Design the port propeller of an underwater vehicle that swims at 6 knots and brakes and turns by running its propellers astern.

It works in a nozzle whose throat is 340 mm across and straight for 85 mm, centred on the middle of the hub. The shaft is 25 mm with an 8 × 7 × 50 parallel key, which stands 3 mm out of it. On the shaft the hub is clamped between a sleeve and a 70 mm spinner, 80 mm apart. The motor gives 36 N·m at 1,100 rpm and 58 N·m for short spells. Seen from astern, it turns anticlockwise to drive ahead; its starboard partner turns the other way, so their torques cancel. Sea water, sand and the odd bit of line. We build six vehicles a year.

Twisted blades on a hub would mean milling away most of a block, so the propeller is investment-cast in 316, which also stands sand and sea water. The bore and the keyway are then cut to fit the shaft, and the hub's two end faces are turned square to the bore, because sleeve and spinner clamp on them.

Three blades reach 334 mm across and leave 3 mm to the nozzle. They are broad at the tip, where a nozzle lets them work without much flow round the end. Their sections are symmetrical lenses, so they pull astern as well as they push ahead. The helix is left-handed, with a pitch of 300 mm: at 1,100 rpm that is 5.5 m/s, against 3.1 m/s of vehicle speed.

Measured along the shaft, the blades thin from about 15 mm at the hub to 3 at the tip, with edges of 1.6 mm. A 5 mm fillet runs round each root, since in a sharp corner a casting can tear as it cools and a blade would start to crack. It stops over 3 mm short of the hub's end faces, so turning them leaves it whole. The hub is 70 × 80 mm, flush with the spinner. At 58 N·m the key presses on the keyway with 4.6 kN over 3 × 42 mm, or 37 MPa.

CAD program (FreeCAD, mm):

```python
"""Port propeller."""

import math

import FreeCAD as App
import Part
from FreeCAD import Vector

SHAFT_D = 25
HUB_D = 70
HUB_LENGTH = 80
KEY_WIDE = 8
KEYWAY = 3.3


class PROPELLER:
    d = 334
    blades = 3
    pitch = 300
    root = 38
    tip = 29


BLADE_ROOT, BLADE_TAPER, BLADE_EDGE = 18, 0.09, 1.6  # thickness along the shaft: at the axis, its fall per mm of radius, and at the edges
ROOT_FILLET, ROOT_SUNK = 5, 0.15  # radius round a blade's root, and how far the fillet's borders lie inside hub and blade


def sin(a): return math.sin(math.radians(a))


def cos(a): return math.cos(math.radians(a))


def polar(r, a): return Vector(r * cos(a), r * sin(a), 0)


def spline(points):
    curve = Part.BSplineCurve()
    curve.interpolate(points)
    return curve.toShape()


def blade_edge(p):
    """A blade's edge seen along the shaft, as the centre and radius of its arc."""
    radius = 1.25 * p.d
    start, end = polar(28, p.root), polar(p.d / 2, p.tip)
    chord = end - start
    across = Vector(chord.y, -chord.x, 0).normalize()
    return (start + end) * 0.5 + across * math.sqrt(radius ** 2 - (chord.Length / 2) ** 2), radius


def half_width(p, x):
    """Distance of a blade's edge from the blade's middle line at x."""
    centre, radius = blade_edge(p)
    return centre.y + math.sqrt(radius ** 2 - (x - centre.x) ** 2)


def blade_sections(p, hand):
    """Lens-shaped sections of a blade along X, which work alike ahead and astern, about a helicoid of constant pitch."""
    sections = []
    for x in (18, 26, 36, 55, 80, 110, 140, 172):
        half, thick = half_width(p, x), BLADE_ROOT - BLADE_TAPER * x
        middle = [(half * s, hand * p.pitch * math.degrees(math.atan2(half * s, x)) / 360, (BLADE_EDGE + (thick - BLADE_EDGE) * (1 - s * s)) / 2) for s in (-1.02, -0.75, -0.4, 0, 0.4, 0.75, 1.02)]
        top = [Vector(x, y, z + t) for y, z, t in middle]
        low = [Vector(x, y, z - t) for y, z, t in middle]
        sections.append(Part.Wire([
            spline(top),
            Part.makeLine(top[-1], low[-1]),
            spline(low[::-1]),
            Part.makeLine(low[0], top[0]),
        ]))
    return sections


def blade_plan(p):
    """A blade seen along the shaft: broad-tipped, as a nozzle wants it. Extruded to both sides of the hub's middle."""
    r = p.d / 2
    y = half_width(p, r / 2)
    outline = Part.Wire([
        Part.Arc(polar(28, -p.root), Vector(r / 2, -y, 0), polar(r, -p.tip)).toShape(),
        Part.Arc(polar(r, -p.tip), Vector(r, 0, 0), polar(r, p.tip)).toShape(),
        Part.Arc(polar(r, p.tip), Vector(r / 2, y, 0), polar(28, p.root)).toShape(),
        Part.makeLine(polar(28, p.root), polar(28, -p.root)),
    ])
    outline.translate(Vector(0, 0, -HUB_LENGTH))
    plan = Part.Face(outline).extrude(Vector(0, 0, 2 * HUB_LENGTH))
    corners = [e for e in plan.Edges if e.BoundBox.ZLength > HUB_LENGTH and e.CenterOfMass.x > r / 2]
    return plan.makeFillet(28, corners)


def root_sections(p, hand):
    """Sections, in planes through the axis, of the fillet round a blade's root; past the blade's edges it runs down into the hub."""
    sections, r, neck = [], HUB_D / 2, HUB_D / 2 + ROOT_FILLET
    edge = math.degrees(math.atan2(half_width(p, r * cos(p.root)), r * cos(p.root)))

    def face(a, side):
        """Height of a blade's upper or lower face at the angle a."""
        x = neck * cos(a)
        s = neck * sin(a) / half_width(p, x)
        return hand * p.pitch * a / 360 + side * (BLADE_EDGE + (BLADE_ROOT - BLADE_TAPER * x - BLADE_EDGE) * (1 - s * s)) / 2

    past = [(edge + math.degrees(d / r), d) for d in (1.5, 4)]  # angle, and distance from the blade's edge
    for a, d in [(-a, d) for a, d in past[::-1]] + [((edge - 1) * k / 8, 0) for k in range(-8, 9)] + past:
        b, rise, flanks = max(-edge, min(a, edge)), ROOT_FILLET - math.sqrt(ROOT_FILLET ** 2 - (ROOT_FILLET - d) ** 2), []
        for side in (-1, 1):
            slope = (face(b + 0.5, side) - face(b - 0.5, side)) / math.radians(r)
            wide = ROOT_FILLET * math.hypot(1, slope)  # a slanting blade stretches the fillet along the shaft
            flanks.append([polar(r - ROOT_SUNK + rise * (1 - sin(t)), a) + Vector(0, 0, face(b, side) + side * (wide * (1 - cos(t)) - ROOT_SUNK)) for t in (0, 30, 60, 90)])
        low, top = flanks
        inner = polar(r - 3, a)
        base = Part.makePolygon([
            top[-1],
            inner + Vector(0, 0, top[-1].z),
            inner + Vector(0, 0, low[-1].z),
            low[-1],
        ])
        sections.append(Part.Wire([spline(low[::-1]), Part.makeLine(low[0], top[0]), spline(top)] + base.Edges))
    return sections


def wheel_casting(p, hand):
    blade = Part.makeLoft(blade_sections(p, hand), True, False, False, 8)
    blade = blade.common(blade_plan(p))
    blade = blade.fuse(Part.makeLoft(root_sections(p, hand), True, True))
    axis = Vector(0, 0, 1)
    hub = Part.makeCylinder(HUB_D / 2, HUB_LENGTH, Vector(0, 0, -HUB_LENGTH / 2))
    hub.rotate(Vector(0, 0, 0), axis, 180 / p.blades)
    return hub.fuse([blade.rotated(Vector(0, 0, 0), axis, 360 * k / p.blades) for k in range(p.blades)])


hand = -1

part = wheel_casting(PROPELLER, hand)
bore = Part.makeCylinder(SHAFT_D / 2, HUB_LENGTH, Vector(0, 0, -HUB_LENGTH / 2))
keyway = Part.makeBox(SHAFT_D / 2 + KEYWAY, KEY_WIDE, HUB_LENGTH, Vector(0, -KEY_WIDE / 2, -HUB_LENGTH / 2))
part = part.cut(bore).cut(keyway)

result = part
Part.show(result)
```
